Two of these uprights carry the guide beam along which a welding carriage runs. Each rises from the end of a level arm of 100 x 100 x 8 mm tube, meeting it at a right-angled corner, to the underside of a 150 mm square, 20 mm thick cap that is centred on the upright 317 mm above the arm's axis. A post may bear 2 kN down and a tilting moment of 220 N m from the overhanging carriage, and the carriage's drive, when it accelerates at its peak, pushes along the beam with 2.2 kN, 520 mm above the arm's axis; the torch must stay steady, and 120 posts are needed yearly.

Steadiness and an easy corner weld decide this piece. I take the arm's own 100 x 100 x 8 mm S235 tube and saw its lower end at 45 degrees. The two mitres then meet wall to wall and are butt welded all round, with no end plate. The upper end is cut square for the cap.

On the centre line the post is 317 mm long. The mitre makes the outer side 367 mm and the inner side 267 mm.

The hardest load is the drive's peak push. If one post took all of it, the moment would be 2,200 × 0.52 = 1.14 kN m, about 14 MPa in the tube. The overhang's 220 N m bends the post by less than 0.1 mrad over its length. A closed square tube is equally stiff both ways and also resists twist.

CAD program (CadQuery, mm):

```python
"""Post."""

import cadquery as cq

BEAM_Z = 1655
BEAM = 140
POST = 100
POST_WALL = 8
FLANGE_T = 20
POST_TOP = BEAM_Z - BEAM / 2 - 2 * FLANGE_T
ARM_Z = 1228


def corner(wall):
    """Outside corner radius of EN 10210 hollow sections."""
    return 1.5 * wall


def hollow_section(w, h, wall, length):
    outer = cq.Sketch().rect(w, h).vertices().fillet(corner(wall))
    inner = (
        cq.Sketch()
        .rect(w - 2 * wall, h - 2 * wall)
        .vertices()
        .fillet(corner(wall) - wall)
    )
    tube = cq.Workplane("XY").placeSketch(outer).extrude(length)
    return tube.cut(cq.Workplane("XY").placeSketch(inner).extrude(length))


def make_post():
    length = POST_TOP - ARM_Z
    tube = hollow_section(POST, POST, POST_WALL, length + POST).translate((0, 0, -POST))
    # 45 degree mitre at the foot, longer on the +x side
    mitre = (
        cq.Workplane("XZ")
        .polyline([(-POST, POST), (POST, -POST), (POST, -2 * POST), (-POST, -2 * POST)])
        .close()
        .extrude(POST, both=True)
    )
    return tube.cut(mitre)


result = make_post()
```
